Fingers shut and open the pressure release of a hand hydraulic tool with this knob. It sits on a steel stem that stands square on a flat of the tool's body; measure outwards from that flat. The stem is 5.96 mm in diameter and ends at 11 mm when shut. From 4.5 mm to its end it has a flat, 2.3 mm from the axis. One turn opens the valve and moves the stem out by 1 mm. A screw head, 8 mm across and 3.1 mm high, stands on the body with its centre 8 mm from the stem's axis. A collar beside the stem begins 19.5 mm from the axis. Shutting takes about 0.5 N·m. A printed film disc, 19.7 × 0.5 mm, must cover the stem's end. The knob must come off for service. Quantity: 4,000 a year, used outdoors.

At 25 mm in diameter, 0.5 N·m takes 0.5 / 0.0125 = 40 N at the rim, which fingers can manage. The rim also stays 7 mm from the collar.

The knob is turned from 6061-T6 aluminium, which is light and needs only anodising against the weather. It is 8 mm thick and sits 4 mm above the body, so it clears the screw head by 0.9 mm when shut and by more when open.

The bore is 6 mm, a close fit on the stem. One radial M4 hole, 3.7 mm above the underside, takes a set screw that bears near the middle of the stem's flat. It carries the torque and comes undone for service.

A recess in the outer face, 20 mm wide and 0.5 mm deep, takes the film disc flush. The stem ends 0.5 mm below its floor, so the film lies flat.

The part in OpenSCAD (millimetres):

```openscad
// Knob. z = 0 is its underside, 4 mm out from the body's flat when shut, and z points outwards.

$fn = 96;

KNOB_D = 25;
KNOB_T = 8;
COVER_D = 20;
COVER_T = 0.5;
STEM_D = 6;
KNOB = [[0, KNOB_D - 1.6], [0.8, KNOB_D], [KNOB_T - 1, KNOB_D], [KNOB_T, KNOB_D - 2]];
KNOB_SCREW = 3.7;
eps = 0.01;

// The solid of revolution under a turned shape.
module turned(shape) {
    points = concat(
        [[0, shape[0][0]]],
        [for (p = shape) [p[1] / 2, p[0]]],
        [[0, shape[len(shape) - 1][0]]]
    );
    rotate_extrude() polygon(points);
}

module knob() {
    difference() {
        turned(KNOB); // its rim is knurled
        translate([0, 0, -eps]) cylinder(d = STEM_D, h = KNOB_T + 2 * eps);
        translate([0, 0, KNOB_T - COVER_T]) cylinder(d = COVER_D, h = COVER_T + eps);
        translate([0, 0, KNOB_SCREW]) rotate([0, 90, 0]) cylinder(d = 4, h = KNOB_D);
    }
}

knob();
```
